Three rocking beams carry the rover, each on a fixed 30 mm pin with two taper roller bearings. Your part closes the pin's free end and holds the bearings together.

Take the beam's outer face as datum. The bearing's inner ring ends flush with it and is 32 to 43 mm in diameter there, outside the chamfer of its 30 mm bore. Around that ring a rubber seal sits 1 mm deeper, in a 55 mm bore. The ring stands still with the pin, while the beam turns. The pin ends 0.3 mm below the datum with an M8 thread in its middle. A shim of 10 × 16 mm, picked at assembly, lies on it and sets the preload, so the screw can be pulled fully tight.

When both rear wheels stall, they drag the beam along the pin with 910 N, acting at the ground 452 mm below. Keep sand off the seal. Three a year.

The part has to press on the still inner ring and on the shim, and touch nothing that turns. So the inner side has a flat boss, 37 mm in diameter and 1 mm high. It covers the shim in the middle and bears on the ring from 32 to 37 mm. Outside the boss the rim stands 1 mm clear of the beam. A 53 mm rim would end 1 mm inside the edge of the 55 mm bore, and sand that runs down the beam's upright face would drop through the gap. So the rim is 60 mm in diameter and laps the beam's face, 68 mm high here, by 2.5 mm all round; the gap behind it is packed with grease at assembly, which holds the sand at the rim's edge.

One M8 countersunk screw holds it, flush with the face so that nothing catches. The countersink is about 4.5 mm deep. With 8 mm overall, 3.5 mm of straight hole remains under the head's cone, and the cap stays stiff when the screw is fully tight.

It is turned from 6061: first the outer face with its countersink, then the bearing's side, whose single flat face serves ring and shim alike. The outer edge has a 1.5 mm chamfer.

CAD program (CadQuery, mm):

```python
"""Bogie cap."""

import cadquery as cq

CLEAR = {3: 3.4, 4: 4.5, 5: 5.5, 6: 6.6, 8: 9, 12: 13}

# A taper roller bearing to ISO 355, and sizes that go with it: 32006
od = 55  # the bearing's outer diameter
collar = 37  # the diameter of the cap's boss
cap_t = 8  # the cap's thickness

hole, sink, rim = CLEAR[8] / 2, 1.12 * 8, od / 2 + 2.5  # the rim laps the beam's face around the bore; grease fills the gap behind it

cap = (
    cq.Workplane("XY")
    .circle(collar / 2)
    .extrude(1)
    .faces(">Z")
    .workplane()
    .circle(rim)
    .extrude(cap_t - 1)
    .faces(">Z")
    .edges()
    .chamfer(1.5)
    .faces(">Z")
    .workplane()
    .cskHole(2 * hole, 2 * sink, 90)
)

result = cap
```
